Three of these brackets a side brace a mower's track beam against its side wall. Measured outward from the wall and up from the ground, a shelf reaches 35 mm out at height 154, with a 4 mm radius in its corner; the beam follows from 35 to 145 mm, its top at 164. At the rear station the sprocket's teeth come down to 210 mm, between 81 and 99 mm out. At the front and rear stations a level M12 track-tension screw, 90 mm out at height 188, points at the bracket and ends 6 mm short of its middle plane. Let any one bracket be able to carry half of a 345 kg machine, 1,700 N, at 90 mm from the wall. The machine works in mud, and 1,800 brackets are needed a year.

A flat plate on edge is the stiffest simple brace, and it can be laser-cut with the step between shelf and beam already in it. I choose 8 mm S355, welded along the wall and the beam.

It stands against the wall up to height 222 and reaches 124 mm out, past the middle of the beam. The weakest section is at the beam's edge, where about 47 mm of height is left. There the moment is 1,700 x 0.055 = 94 N m and the modulus 8 x 47² / 6 = 2,950 mm³, so the stress is 32 MPa. That leaves room for the side forces of skid turns.

The top edge slopes down to 194 mm at 90 mm out, which keeps about 14 mm under the sprocket's teeth. The inner corner is cut back 6 mm to clear the shelf's bend. One shape serves all six places. Half the plate's thickness is 4 mm, which leaves 2 mm to the ends of the tension screws.

CAD program (FreeCAD, mm):

```python
"""Gusset."""

import FreeCAD as App
import Part
from FreeCAD import Vector

TRACK_X = 572
BEAM_W = 110
BEAM_TOP = 164
SCREW_Z = 188
GUSSET_T = 8
GUSSET_TOE = 606
GUSSET_TOP = 222
WALL_X = 482
WALL_T = 4
SHELF_Z = 150

shelf, beam = SHELF_Z + WALL_T, TRACK_X - BEAM_W / 2 - WALL_X
toe = GUSSET_TOE - WALL_X
points = [(0, shelf + 6), (6, shelf), (beam, shelf), (beam, BEAM_TOP), (toe, BEAM_TOP), (toe, BEAM_TOP + 8), (toe - 34, SCREW_Z + 6), (0, GUSSET_TOP)]
profile = Part.makePolygon([Vector(x, -GUSSET_T / 2, z) for x, z in points + points[:1]])
gusset = Part.Face(profile).extrude(Vector(0, GUSSET_T, 0))

result = gusset
Part.show(result)
```
